Please design the lower deck of a palm-sized quadcopter. It carries the electronics and faces the floor. The datum lies on its upper face at the craft's middle, midway between the four motors, x toward the tail.

It hangs from four 4.5 mm spacers at x = -14.7 and 16.3, y = ±12.5, by M2 screws from below whose 0.8 mm heads are the craft's feet. Two more M2 screws at x = -18, y = ±7 carry a transmitter. A controller board, 35 x 20 mm, lies on foam centred at x = 2.5, with live battery joints on its underside. Plugs reach its long edges from the sides. A camera board, 11.4 mm wide and 1 mm thick, stands across x = -26.8 and reaches 1.1 mm below the datum.

A rubber band under the deck at x = 2.6 pulls up with 5 N at each side. The boards and camera add about 1.2 N in a hard landing. Use is indoors and dry.

Live joints above and a floor below call for an insulating plate without openings under the controller. I rout it from 1.2 mm bare glass-epoxy, which needs no tooling. That is just thick enough to take the camera board's 1.1 mm without letting it stick out.

The middle is 20.8 mm wide, so it covers the 20 mm controller except at its two tail corners, yet leaves the long edges open to the plugs. Only small ears of 2.3 mm radius reach out to the spacers.

The band is the main steady load: 10 N on a 31 mm span gives about 77 N mm. On a section modulus of 20.8 x 1.2² / 6 = 5 mm³ that is 15 MPa, so thickness isn't set by strength.

The camera slot is 12.8 x 1.3 mm with round ends beyond the board's corners. All six screw holes are 2.2 mm.

The model, in build123d:

```python
"""Bottom plate. Here z = 0 is its lower face, 1.2 mm under the brief's datum; x and y are the same."""

from functools import cache
from build123d import *

SCREW_HOLE = 2.2
BOTTOM_T = 1.2
POST_FRONT, POST_REAR, POST_Y = -14.7, 16.3, 12.5
POSTS = [(x, side * POST_Y) for x in (POST_FRONT, POST_REAR) for side in (-1, 1)]
NOSE_X, NOSE_Y, NOSE_R = -29.5, 8, 2.5
TAIL_X = 20
EAR_R = 2.3
CORNER_R = 0.9
BOTTOM_Y = 10.4
BOTTOM_EDGE = [(NOSE_X, 0), (NOSE_X, NOSE_Y), (POST_FRONT - EAR_R - 4, NOSE_Y), (POST_FRONT - EAR_R, BOTTOM_Y), (POST_FRONT - EAR_R, POST_Y),
               (POST_FRONT + EAR_R, POST_Y), (POST_FRONT + EAR_R, BOTTOM_Y), (POST_REAR - EAR_R, BOTTOM_Y), (POST_REAR - EAR_R, POST_Y),
               (POST_REAR + EAR_R, POST_Y), (POST_REAR + EAR_R, BOTTOM_Y), (TAIL_X, NOSE_Y), (TAIL_X, 0)]
STACK_POSTS = [(-18, side * 7) for side in (-1, 1)]
CAMERA_BOARD_T = 1
CAMERA_X = -26.3
CAMERA_BOARD = (14, 11.4)  # high and wide; its upper and lower edges stand in a slot of each plate
CAMERA_SLOT = (CAMERA_BOARD[1] + 1.4, CAMERA_BOARD_T + 0.3)  # its round ends lie beyond the board's corners


def both_sides(half):
    """A closed outline from its half on the +y side."""
    return half + [(x, -y) for x, y in reversed(half) if y]


def corners(face):
    """The vertices at which a face's outline has a kink."""
    kinks = []
    for vertex in face.vertices():
        ways = [e.tangent_at(k) for e in face.edges() for k in (0, 1) if (e.position_at(k) - Vector(vertex)).length < 1e-4]
        if len(ways) == 2 and abs(ways[0].dot(ways[1])) < 0.9999:
            kinks.append(vertex)
    return kinks


@cache
def bottom_plate_outline():
    with BuildSketch() as plan:
        Polygon(*both_sides(BOTTOM_EDGE)[::-1], align=None)
        with Locations(*POSTS):
            Circle(EAR_R)
        fillet(plan.vertices().group_by(Axis.X)[0], NOSE_R)
        fillet(corners(plan.face()), CORNER_R)
        with Locations((CAMERA_X - CAMERA_BOARD_T / 2, 0)):
            SlotOverall(*CAMERA_SLOT, rotation=90, mode=Mode.SUBTRACT)
    return plan.sketch


with BuildPart() as plate:
    extrude(bottom_plate_outline(), BOTTOM_T, dir=(0, 0, 1))
    with Locations(*POSTS, *STACK_POSTS):
        Hole(SCREW_HOLE / 2)

result = plate.part
```
